Under the steel base plate of a screw press hangs a case, 300 a year, that encloses a greased gear pair and holds up the thrust bearing's housing against 13.2 kN downward, 15.8 in a fault. From the press axis and the plate's underside, x right, y rearward, the housing is 68 mm across with an 85 mm flange resting 22 mm down; the wheel is 90 mm over its teeth, and the 30 mm pinion stands 57 mm away, 20 degrees from x, on a 26 x 5 mm bearing standing 26.5 down, above a motor plate 30 down with M5 screws 28 mm either way at 110 degrees. Neighbours leave x -54.7 to 87 and y -54 to 60, less an 8.5 mm screw head at x -56, y -46; an 8 mm rod slides through at x -45, y 25, and grease enters from the rear. The plate has M6 threads at x -32, 32 and 73, y -41 and 41, and 5 mm dowel holes at x -47 and 65, y -24. Four M4 screws enter the housing's flange from below on a 77 mm circle, at 45 degrees to x. The motor's four screw heads, 7.6 mm across, stand 2.2 above its plate on a 35 mm circle about the pinion's axis, the first at 65 degrees. The frame's bond wire ends in an M4 ring under the case at x 55, y -38.

The case is a structural part: the press's whole force passes from the housing's flange through its floor and up its screws into the base plate. It is milled from 6061-T6, since 300 a year would hardly repay a casting tool.

The 8 mm floor has a 68 mm bore for the housing. At the flange's edge it is sheared at 13,240 / (π × 85 × 8) = 6 MPa. Bending asks more of it: the bore's edge lies 11.75 mm inside the pocket's wall, which gives up to 6 × 13,240 × 11.75 / (π × 91.5 × 8²) = 51 MPa, and some 60 where the floor bridges the 33 mm mouth to the pinion. 6061-T6 yields near 275. Six M6 screws hold the case. If the four nearest the axis took everything, each would carry 3.3 kN, or 165 MPa on 20.1 mm². The fault's 15.8 kN raises all these stresses by a fifth, the screws' to 197 MPa, and floor and screws still hold.

The wheel's pocket is 91.5 mm across, 0.75 clear of the teeth, which keeps the grease near them. An M6 hole from the rear face opens into it at the wheel's height, for a nipple.

The housing bore, the pinion's bearing seat and two dowel holes are cut in one set-up. That fixes the 57 mm between the gears and their place under the plate.

CAD program (CadQuery, mm):

```python
"""Gear case. The origin is on the press axis in the case's underside, 30 below the base plate's; z points up."""

import math
import cadquery as cq

CLEARANCE = {2: 2.4, 3: 3.4, 4: 4.5, 5: 5.5, 6: 6.6, 8: 9}
COUNTERBORE = {5: (10, 5.5), 6: (11, 7), 8: (14, 8.5)}  # diameter, depth
EDGE, FINE_EDGE = 0.5, 0.3  # broken edges of machined pieces
FOOT_H = 12
CABINET_H = 150
BASE_Z = FOOT_H + CABINET_H
GUIDE_X = 45
GUIDE_Y = 25
MODULE = 1.5
WHEEL_TEETH = 58
PINION_TEETH = 18
WHEEL_T = 12
WHEEL_Z = BASE_Z - 2 - WHEEL_T
CASE_H, CASE_FLOOR, CASE_XS, CASE_YS, CASE_CORNER = 30, 8, (-54, 84), (-50, 52), 15
CASE_Z = BASE_Z - CASE_H
WHEEL_POCKET_D, PINION_POCKET_D = 91.5, 44
CASE_SCREWS = [(x, y) for x in (-32, 32, 73) for y in (-41, 41)]
CASE_DOWELS = [(-47, -24), (65, -24)]
DOWEL_D = 5
DOWEL_L = 12
DOWEL_PRESS = 0.02
HOUSING_D = 68
HOUSING_PCD = 77
GEAR_CENTRES, MOTOR_ANGLE = MODULE * (WHEEL_TEETH + PINION_TEETH) / 2, 20  # the angle keeps the pinion's upper bearing, in the base plate, clear of a screw head sunk there at x 68, y 0
MOTOR_X, MOTOR_Y = GEAR_CENTRES * math.cos(math.radians(MOTOR_ANGLE)), GEAR_CENTRES * math.sin(math.radians(MOTOR_ANGLE))
MOTOR_PCD = 35
MOTOR_EAR_R = 28
MOTOR_EAR_TAP = 14
MOTOR_HEAD_ROOM = (8.5, 2.5)
BALL_D = 26
BALL_SEAT_H = 4.5
BALL_SHOULDER_D = 24
NIPPLE_X, NIPPLE_Z, NIPPLE_TAP = 12, WHEEL_Z + 2, 14
BOND_AT = (55, -38)
BOND_TAP = 10
ROD_X = -GUIDE_X
ROD_Y = GUIDE_Y
ROD_D = 8
ROD_HOLE = ROD_D + 1


def ring_of(pcd, start=0):
    """Four places on a bolt circle."""
    return [(pcd / 2 * math.cos(math.radians(start + 90 * k)), pcd / 2 * math.sin(math.radians(start + 90 * k))) for k in range(4)]


def pins(places, diameter, length, z=0):
    """Round cutters standing on level z; a negative length points down."""
    return cq.Workplane("XY", origin=(0, 0, z)).pushPoints(places).circle(diameter / 2).extrude(length)


MOTOR_SCREWS = [(MOTOR_X + x, MOTOR_Y + y) for x, y in ring_of(MOTOR_PCD, 45 + MOTOR_ANGLE)]
MOTOR_PLATE_SCREWS = [(MOTOR_X + x, MOTOR_Y + y) for x, y in ring_of(2 * MOTOR_EAR_R, MOTOR_ANGLE)[1::2]]

case = (
    cq.Workplane("XY", origin=(CASE_XS[0], CASE_YS[0], 0))
    .box(CASE_XS[1] - CASE_XS[0], CASE_YS[1] - CASE_YS[0], CASE_H, centered=False)
    .edges("|Z")
    .fillet(CASE_CORNER)
    .faces("<Z or >Z")
    .edges()
    .chamfer(EDGE)
)

case = (
    case.cut(pins([(0, 0)], WHEEL_POCKET_D, CASE_H, CASE_FLOOR))
    .cut(pins([(MOTOR_X, MOTOR_Y)], PINION_POCKET_D, CASE_H, CASE_FLOOR))
    .cut(pins([(0, 0)], HOUSING_D, CASE_H))
    .edges(cq.selectors.NearestToPointSelector((0, 0, CASE_FLOOR)))
    .chamfer(EDGE)
    .cut(pins(ring_of(HOUSING_PCD, 45), CLEARANCE[4], CASE_H))
)

case = (
    case.cut(pins([(MOTOR_X, MOTOR_Y)], BALL_SHOULDER_D, CASE_H))
    .cut(pins([(MOTOR_X, MOTOR_Y)], BALL_D, -BALL_SEAT_H, CASE_FLOOR))
    .edges(cq.selectors.NearestToPointSelector((MOTOR_X, MOTOR_Y, CASE_FLOOR)))
    .chamfer(FINE_EDGE)
)

case = (
    case.cut(pins(MOTOR_SCREWS, *MOTOR_HEAD_ROOM))
    .cut(pins(MOTOR_PLATE_SCREWS, 5, MOTOR_EAR_TAP))
    .cut(pins(CASE_SCREWS, CLEARANCE[6], CASE_H))
    .cut(pins(CASE_SCREWS, *COUNTERBORE[6]))
    .cut(pins(CASE_DOWELS, DOWEL_D - DOWEL_PRESS, -DOWEL_L / 2, CASE_H))
    .cut(pins([(ROD_X, ROD_Y)], ROD_HOLE, CASE_H))
    .cut(pins([BOND_AT], 4, BOND_TAP))
)

# the grease nipple's hole, in the rear face
nipple = cq.Workplane("XZ", origin=(NIPPLE_X, CASE_YS[1], NIPPLE_Z - CASE_Z)).circle(6 / 2).extrude(NIPPLE_TAP)
case = case.cut(nipple)

result = case
```
